- Carries a servo's turning along a robot's forearm to a mitre gear, with a second shaft of 10 mm running inside it.
- Lengths from the rear face of the driven pulley:
  - pulley, bore 20, 0 to 15 mm
  - ball bearings 20 x 32 x 7 at 119 to 126 and 514 to 521 mm
  - lip seal for 22 mm at 506 to 510 mm
  - spacer ring to 525 mm, then a mitre gear, bore 20, to 545 mm
- Pulley and gear have ways for 3 x 3 x 10 keys, centred at 6.5 and 532 mm.
- Inside: needle cups, 14 mm across and long, at 0 to 14 and 360 to 374 mm; a seal, 17 x 3 mm, at the front end.
- Peak torque 4.4 N m; up to 6,000 rpm.
- The front end stands in grease.
- 800 a year.

Torque hardly matters here; speed and the bores do. Between the bearings the tube is 22 mm outside and 13 to 14.2 inside. Over that 388 mm between shoulders it is stiff and light, and it clears the inner shaft by 1.5 mm or more. The bare tube would whirl near 20,000 rpm. The overhung pulley and the inner shaft lower that, so the margin at 6,000 is to be tested.

The 22 mm body and the seal's land give the bearings their shoulders. Journals are 20.01 mm for a tight ring, and the ends 19.98 mm, so that rings and hubs slide on. The seal runs on a ground land of 21.9 mm. At 6,000 rpm its lip rubs there at 6.9 m/s, which calls for about 55 HRC, and tempered 42CrMo4 has only some 30. So the land, from 500 to 514 mm, is induction-hardened to 55 HRC before it is ground. The hard skin is 1 mm deep, and leaves 2.85 mm of tough wall beneath it.

The second needle cup is pushed in from the front, through a 14.2 mm drilling. Under the front key that leaves only 1.1 mm of wall. The key's side sees 440 N / (7 x 1.2 mm) = 52 MPa. I choose 42CrMo4 for this thin place. The tube is turned and gun-drilled, the seats of its needle cups are reamed, its key seats are milled, its seal land is hardened, and its outer fits ground.

The model, in FreeCAD:

```python
"""Bend shaft."""

import FreeCAD as App
import Part
from FreeCAD import Vector

FORE_L = 930  # axis 3 to the wrist centre
ROLL_X = 174
FIT = 0.02
JOURNAL = 0.01
R4_DEPTH = 20  # of the case below its seat
MITRE_BACK = 38
MITRE_TOE = 18
SPACER = 4
KEY_W, KEY_L, KEY_SEAT = 3, 10, 1.8  # the size for a shaft of 10. The hollow bend shaft takes it too, at 52 MPa, and its hubs are ordered with that way
PULLEY_W = 13
MITRE_KEY = 31  # key and set screw, from the apex
SEALS = {"twist shaft": (10, 17, 3)}


def turned(outside, inside):
    """Revolves a profile about Z. Both lists are (radius, z), from the low end up."""
    points = [Vector(r, 0, z) for r, z in outside + inside[::-1]]
    half = Part.Face(Part.makePolygon(points + points[:1]))
    return half.revolve(Vector(0, 0, 0), Vector(0, 0, 1), 360)


def stepped(z, *steps, lead=0.5):
    """A profile from z up through steps (diameter, top), with a lead-in at both ends; lead is negative in a bore."""
    points = []
    for d, top in steps:
        points += [(d / 2, z), (d / 2, top)]
        z = top
    (r0, z0), (r1, z1), c = points[0], points[-1], abs(lead)
    return [(r0 - lead, z0), (r0, z0 + c), *points[1:-1], (r1, z1 - c), (r1 - lead, z1)]


def keyseat(d, z):
    """A round-ended seat along Z, on the +X side of a shaft."""
    x = d / 2 - KEY_SEAT
    r = KEY_W / 2
    h = KEY_L / 2 - r
    a, b = Vector(x, -r, z - h), Vector(x, -r, z + h)
    c, d = Vector(x, r, z + h), Vector(x, r, z - h)
    outline = Part.Wire([
        Part.LineSegment(a, b).toShape(),
        Part.Arc(b, Vector(x, 0, z + h + r), c).toShape(),
        Part.LineSegment(c, d).toShape(),
        Part.Arc(d, Vector(x, 0, z - h - r), a).toShape(),
    ])
    return Part.Face(outline).extrude(Vector(3, 0, 0))


FORE_X = ROLL_X + 1
APEX_5 = FORE_L - 289
SNOUT_X = APEX_5 - MITRE_BACK
BEARING_DISC = FORE_X + R4_DEPTH + 1
TUBE_X = 78
TUBE_L = APEX_5 - MITRE_TOE - TUBE_X
TUBE_SHOULDERS = (BEARING_DISC + 8 - TUBE_X, SNOUT_X - (SPACER + 7) - TUBE_X)
NEEDLE, NEEDLE_SEAT, NEEDLE_WAY = (10, 14, 14), 13.97, (14.2, 171)  # HK1014 2RS, sealed and greased for life; its seat, and the drilling through which the front one is pushed in
TUBE_D, TUBE_BORE, SEAL_LAND = 22, 13, (21.9, 14)  # the land is induction-hardened to 55 HRC, 1 deep, and then ground
TUBE_SHAPE = (stepped(0, (20 - FIT, TUBE_SHOULDERS[0] - 7), (20 + JOURNAL, TUBE_SHOULDERS[0]), (TUBE_D, TUBE_SHOULDERS[1] - SEAL_LAND[1]), (SEAL_LAND[0], TUBE_SHOULDERS[1]),
                      (20 + JOURNAL, TUBE_SHOULDERS[1] + 7), (20 - FIT, TUBE_L)),
              stepped(0, (NEEDLE_SEAT, NEEDLE[2]), (TUBE_BORE, TUBE_L - NEEDLE_WAY[1] - NEEDLE[2]), (NEEDLE_SEAT, TUBE_L - NEEDLE_WAY[1]), (NEEDLE_WAY[0], TUBE_L - SEALS["twist shaft"][2]),
                      (SEALS["twist shaft"][1], TUBE_L), lead=-0.3))
TUBE_KEYS = (PULLEY_W / 2, APEX_5 - MITRE_KEY - TUBE_X)

shaft = turned(*TUBE_SHAPE)
for z in TUBE_KEYS:
    shaft = shaft.cut(keyseat(20, z))

result = shaft
Part.show(result)
```
